This housing forms the tunnel round a robot vacuum's cleaning roller and leads the air to the bin. Datum: floor under the robot's centre; x forward, y left, z up; millimetres.
- Roller: 40 across, axis at x −30, z 19, between y −76 and 70. It comes out downward.
- Deck: top at z 24, opening x −54.8 to −5.4, y −81.5 to 80. Pilot holes at (−1.5, 22), (−1.5, −30), (−15, −86), (−49.3, ±85.5).
- Foam seal behind, met at x −53; port 76 wide, z 30 to 42.
- Gear case at y 79: a bearing tube, 20 across, enters on the roller's axis; holes at x −25.6, z 44.1 and x −40.8, z 42.1.
- Roller's other end: a lug 10 wide, up to z 24, passes y −78.
- A guard closes the bottom at z 10. A duct lies above z 50.

Suction reaches 1,800 Pa. 50,000 a year.

Air should be drawn in along the floor, not round the roller. So the tunnel follows it closely: a 21 mm radius, about 1 mm from the blades, with 2 mm walls. ABS is stiff enough. Full suction on about 153 × 42 mm of tunnel is only 12 N.

At the back a throat, 76 mm wide inside, rises to z 42 and ends in a flat face for the foam. Its opening is 0.5 mm narrower on each side than the port.

Both ends are open downward: an arch of 20.2 mm for the bearing tube and a slot of 10.2 mm for the lug. The roller then drops out without the housing being touched.

Five ears, 2.8 mm thick, rest on the deck and spread the clamping round the sides and front. Two bosses with pilot holes 7 mm deep carry the gear case, so roller and drive line up within one moulding. The mould parts at the ears' level; one slide forms the throat's opening, another the gear case's face.

CAD program (build123d, mm):

```python
"""Roller housing."""

import math
from build123d import *

WALL = 2
DRAFT = 0.5
PLAY = 0.2
PILOT = 2.1
CLEAR = 2.9
R = 160
TOP = 76
SKIRT = 22
FLOOR = 10
DECK = SKIRT + WALL
TUBE_D = 20
ROLLER_X = -30
ROLLER_D = 40
BLADE_PRESS = 1  # the floor bends each blade back by this much as it passes
TUNNEL_R = 21
TUNNEL_Y = 76.5
ROLLER_CASE_Y = 79
ROLLER_MOUNT_R, ROLLER_MOUNT_ANGLES, MOUNT_PILOT = 25.5, (80, 115), 7
TUNNEL_SCREWS, TUNNEL_EAR_T = [(-1.5, 22), (-1.5, -30), (-15, -86), (-49.3, -85.5), (-49.3, 85.5)], 2.8
CAP_LUG_W = 10
PORT_W = 76
THROAT_Z = (30, 42)


def polar(r, angle, about=(0, 0)):
    return about[0] + r * math.cos(math.radians(angle)), about[1] + r * math.sin(math.radians(angle))


ROLLER_Z = ROLLER_D / 2 - BLADE_PRESS
ROLLER_MOUNTS = [polar(ROLLER_MOUNT_R, a, (ROLLER_X, ROLLER_Z)) for a in ROLLER_MOUNT_ANGLES]
TUNNEL_X0, TUNNEL_X1 = ROLLER_X - TUNNEL_R - WALL, ROLLER_X + TUNNEL_R + WALL
ACROSS, LENGTHWISE = Plane.YZ, Plane.XZ


def rect(x0, x1, y0, y1, r=0):
    with BuildSketch() as sketch:
        with Locations(((x0 + x1) / 2, (y0 + y1) / 2)):
            Rectangle(abs(x1 - x0), abs(y1 - y0))
        if r:
            fillet(sketch.vertices(), r)
    return sketch.faces()


def discs(d, places=((0, 0),)):
    with BuildSketch() as sketch:
        with Locations(*places):
            Circle(d / 2)
    return sketch.faces()


def belt(*circles):
    """The outline that a belt would take round these (x, y, radius), given anticlockwise."""
    ways = [math.degrees(math.atan2(b[1] - a[1], b[0] - a[0]) - math.acos((a[2] - b[2]) / math.dist(a[:2], b[:2]))) for a, b in zip(circles, circles[1:] + circles[:1])]
    with BuildSketch() as sketch:
        with BuildLine():
            for k, circle in enumerate(circles):
                start, sweep, after = ways[k - 1], (ways[k] - ways[k - 1]) % 360, circles[(k + 1) % len(circles)]
                ThreePointArc(*[polar(circle[2], start + sweep * t, circle) for t in (0, 0.5, 1)])
                Line(polar(circle[2], ways[k], circle), polar(after[2], ways[k], after))
        make_face()
    return sketch.faces()


def merged(faces, less=()):
    with BuildSketch() as sketch:
        add(faces)
        if less:
            add(less, mode=Mode.SUBTRACT)
    return sketch.faces()


def drafted(sketch, start, end, plane=Plane.XY, angle=DRAFT):
    """The sketch at start, extruded to end with draft, so that it narrows on the way."""
    prisms = [Solid.extrude(face, (0, 0, end - start)) for face in sketch]
    return [plane.offset(start).location * prism.draft(prism.faces() - prism.faces().filter_by(Plane.XY), Plane.XY, math.copysign(angle, end - start)) for prism in prisms]


def straight(sketch, start, end, plane=Plane.XY):
    return [plane.offset(start).location * Solid.extrude(face, (0, 0, end - start)) for face in sketch]


def pad(sketch, start, end, plane=Plane.XY, angle=DRAFT):
    add(drafted(sketch, start, end, plane, angle))


def rounded(solids, level, r, plane=Plane.XY):
    """The solids, with their edges at this level rounded."""
    return [solid.fillet(r, [edge for edge in solid.edges() if abs(plane.to_local_coords(edge @ 0.5).Z - level) < 0.01]) for solid in solids]


def pocket(sketch, mouth, bottom, plane=Plane.XY, angle=DRAFT, r=0):
    rooms = drafted(sketch, mouth, bottom, plane, angle)
    add(rounded(rooms, bottom, r, plane) if r else rooms, mode=Mode.SUBTRACT)


def plate(sketch, start, end, plane=Plane.XY):
    add(straight(sketch, start, end, plane))


def pierce(sketch, start, end, plane=Plane.XY):
    add(straight(sketch, start, end, plane), mode=Mode.SUBTRACT)


def trimmed(solids, within):
    """What lies of these solids inside another."""
    return [part for solid in solids for part in (solid & within).solids()]


def tunnel_room():
    """The roller's tunnel, and the throat that rises from it toward the bin."""
    vault = straight(discs(2 * TUNNEL_R, [(ROLLER_X, ROLLER_Z)]), -R, R, LENGTHWISE)[0] & straight(rect(-R, R, -R, R), ROLLER_Z + 2, TOP)[0]
    plan = rect(ROLLER_X - TUNNEL_R, ROLLER_X + TUNNEL_R, -TUNNEL_Y, TUNNEL_Y)
    with BuildPart() as room:
        pad(plan, FLOOR, ROLLER_Z + 2)
        add(trimmed(drafted(plan, FLOOR, TOP), vault))
        pad(rect(ROLLER_X - TUNNEL_R, ROLLER_X, -PORT_W / 2, PORT_W / 2), FLOOR, THROAT_Z[1])
    return room.part


plan = rect(TUNNEL_X0, TUNNEL_X1, -TUNNEL_Y - WALL, TUNNEL_Y + WALL)
vault = straight(discs(2 * (TUNNEL_R + WALL), [(ROLLER_X, ROLLER_Z)]), -R, R, LENGTHWISE)[0]
with BuildPart() as housing:
    pad(plan, DECK, FLOOR)
    add(trimmed(drafted(plan, DECK, TOP), vault))
    pad(rect(TUNNEL_X0, ROLLER_X + WALL, -PORT_W / 2 - WALL, PORT_W / 2 + WALL), DECK, THROAT_Z[1] + WALL)
    for x, z in ROLLER_MOUNTS:  # bosses for the gear case
        plate(belt((x, z, 2.7), (x, z - 8, 3)), -ROLLER_CASE_Y, MOUNT_PILOT + 1.2 - ROLLER_CASE_Y, LENGTHWISE)
    roots = [(min(x, TUNNEL_X1 - 4), max(min(y, TUNNEL_Y - 2), 2 - TUNNEL_Y)) for x, y in TUNNEL_SCREWS]
    plate([f for at, root in zip(TUNNEL_SCREWS, roots) for f in belt((*at, 3.4), (*root, 3.6))], DECK, DECK + TUNNEL_EAR_T)
    add(tunnel_room(), mode=Mode.SUBTRACT)
    pierce(discs(CLEAR, TUNNEL_SCREWS), DECK, DECK + TUNNEL_EAR_T)
    pocket(discs(PILOT, ROLLER_MOUNTS), -ROLLER_CASE_Y, MOUNT_PILOT - ROLLER_CASE_Y, LENGTHWISE)
    pierce(rect(-PORT_W / 2 + 0.5, PORT_W / 2 - 0.5, THROAT_Z[0], THROAT_Z[1] - 0.3, 2), TUNNEL_X0 - 1, TUNNEL_X0 + 3, ACROSS)
    arch = merged(discs(TUBE_D + PLAY, [(ROLLER_X, ROLLER_Z)]) + rect(ROLLER_X - TUBE_D / 2 - PLAY / 2, ROLLER_X + TUBE_D / 2 + PLAY / 2, 0, ROLLER_Z))
    pierce(arch, -ROLLER_CASE_Y, 1 - TUNNEL_Y, LENGTHWISE)  # takes the bearing tube
    pierce(rect(ROLLER_X - (CAP_LUG_W + PLAY) / 2, ROLLER_X + (CAP_LUG_W + PLAY) / 2, 0, ROLLER_Z + 5), TUNNEL_Y - 1, TUNNEL_Y + 3, LENGTHWISE)  # takes the cap's lug

result = housing.part
```
